Lumps of granite up to 200 mm, about 22 kg each, drop from a chute past the bearing barrel of a crusher's swinging jaw, and a renewable shield must take their blows and scraping. It goes on a flat machined face 986 mm wide that leans back 22 degrees from upright; measured up from a ledge at its foot, which stands 20 mm proud, the face ends at 222 mm and has M16 threads 32 mm deep at 40 and 185 mm, in the middle and 300 mm to each side. Forty are needed a year, for machines that stand in the rain.

Sliding rock catches on any step, so the shield has to end level with the ledge below it. That sets its thickness at 20 mm. The face is flat, so a plain plate will do: it is laser-cut from 450 HB wear steel, which resists scraping far better than mild steel, then drilled and countersunk in a jig.

It is 986 mm wide and 221 mm high. This covers the face except for 1 mm over the ledge, so the plate drops in without fitting.

Six 17.5 mm holes have 90-degree countersinks 33.6 mm across, which sink the screw heads flush, where passing lumps cannot shear them off. The countersinks are 8 mm deep and leave 12 mm of straight hole beneath.

The plate weighs 986 × 221 × 20 × 7.85 / 1,000,000 = 34 kg. The corners are rounded to 12 mm.

CAD program (CadQuery, mm):

```python
"""Guard plate. Its back on y = 0, x from its middle; z runs up the face, with z = 0 lying 80 mm above the ledge."""

import cadquery as cq

JAW_HALF = 493
HEAD_TOP = 142
LIP_Z = (-115, -80)
GUARD = 20
GUARD_SCREWS = [(x, z) for x in (-300, 0, 300) for z in (-40, 105)]
GUARD_SCREW_D = 16
CLEAR = {12: 13.5, 16: 17.5, 20: 22, 24: 26}
SUNK_HEAD = {16: 33.6}

guard = (
    cq.Workplane("XY", origin=(0, 0, LIP_Z[1] + 1))
    .box(2 * JAW_HALF, GUARD, HEAD_TOP - LIP_Z[1] - 1, centered=(True, False, False))
    .edges("|Y")
    .fillet(12)
    .copyWorkplane(cq.Workplane("ZX", origin=(0, GUARD, 0)))
    .pushPoints([(z, x) for x, z in GUARD_SCREWS])
    .cskHole(CLEAR[GUARD_SCREW_D], SUNK_HEAD[GUARD_SCREW_D], 90)
)

result = guard
```
